A heated roller, 240 mm across, turns at 40 rpm and up to 130 °C between two side plates, and this part covers the ring of screw heads on each of its ends. Measured outward from the end of the roller's shell, a steel end disc of 239 mm diameter reaches to 8 mm, the heads stand on it to 14 mm within a 238 mm circle, a fixed bearing housing of 130 mm diameter begins at 51 mm and the side plate at 60 mm. A fixed guard runs past the roller 124 mm from its axis, and 240 shrouds are needed a year.

Turning screw heads would catch film or a cleaning cloth, so they need a smooth cover that turns with the roller. A plain band round the end disc's edge is enough.

The band is 1.2 mm DC01, laser-cut, rolled to 239 mm inside and welded at the seam. It is then welded to the disc and blackened; both are steel, so they grow alike when hot.

Thin sheet matters here. The outside is 241.4 mm, which passes the guard with 124 − 120.7 = 3.3 mm; 3 mm sheet would leave 1.5 mm.

It is 42 mm wide and starts 3 mm from the shell's end, so it laps the disc by 5 mm for the weld. It ends at 45 mm, well past the heads. That narrows the open gap between roller and side plate from 52 to 15 mm, and still leaves 6 mm to the plane of the bearing housing's end.

The part in build123d (millimetres):

```python
"""Roller shroud. z runs along the roller's axis from the middle of its 600 mm shell, whose end is at z = 300."""

import math
from build123d import *

SHEET = 1.2
HOT_D = 240
FACE = 600
SHROUD_Y = (FACE / 2 + 3, 345)  # the bands that cover the screw heads on the roller's ends


def outline(corners):
    """A sketch inside corners (u, v) or (u, v, radius)."""
    points, turns, edges = [Vector(*c[:2]) for c in corners], [], []
    for k, (point, corner) in enumerate(zip(points, corners)):
        radius = corner[2] if len(corner) > 2 else 0
        if not radius:
            turns.append([point])
            continue
        back, ahead = (points[k - 1] - point).normalized(), (points[(k + 1) % len(points)] - point).normalized()
        half = math.acos(back.dot(ahead)) / 2
        reach, rise = radius / math.tan(half), radius / math.sin(half) - radius
        turns.append([point + back * reach, point + (back + ahead).normalized() * rise, point + ahead * reach])
    for turn, following in zip(turns, turns[1:] + turns[:1]):
        if len(turn) == 3:
            edges.append(Edge.make_three_point_arc(*turn))
        if (following[0] - turn[-1]).length > 1e-6:
            edges.append(Edge.make_line(turn[-1], following[0]))
    return Face(Wire(edges))


def turned(profile, mode=Mode.ADD):
    """Revolves corners (radius, z) about z."""
    revolve(Plane.XZ * outline(profile), Axis.Z, mode=mode)


def stepped(start, steps, bore=0, edge=0.5):
    """A shaft or bush along z from start: steps are (diameter, z at which it ends); both ends are chamfered."""
    profile, z = [], start
    for d, end in steps:
        profile += [(d / 2, z), (d / 2, end)]
        z = end
    foot, head = profile[0][0], profile[-1][0]
    if edge:
        profile = [(foot - edge, start), (foot, start + edge), *profile[1:-1], (head, z - edge), (head - edge, z)]
    turned([(bore / 2, start), *profile, (bore / 2, z)])


d = HOT_D - 1 + 2 * SHEET
bore = HOT_D - 1
length = SHROUD_Y[1] - SHROUD_Y[0]
middle = sum(SHROUD_Y) / 2
edge = 0

with BuildPart() as tube:
    stepped(middle - length / 2, [(d, middle + length / 2)], bore, edge)

result = tube.part
```
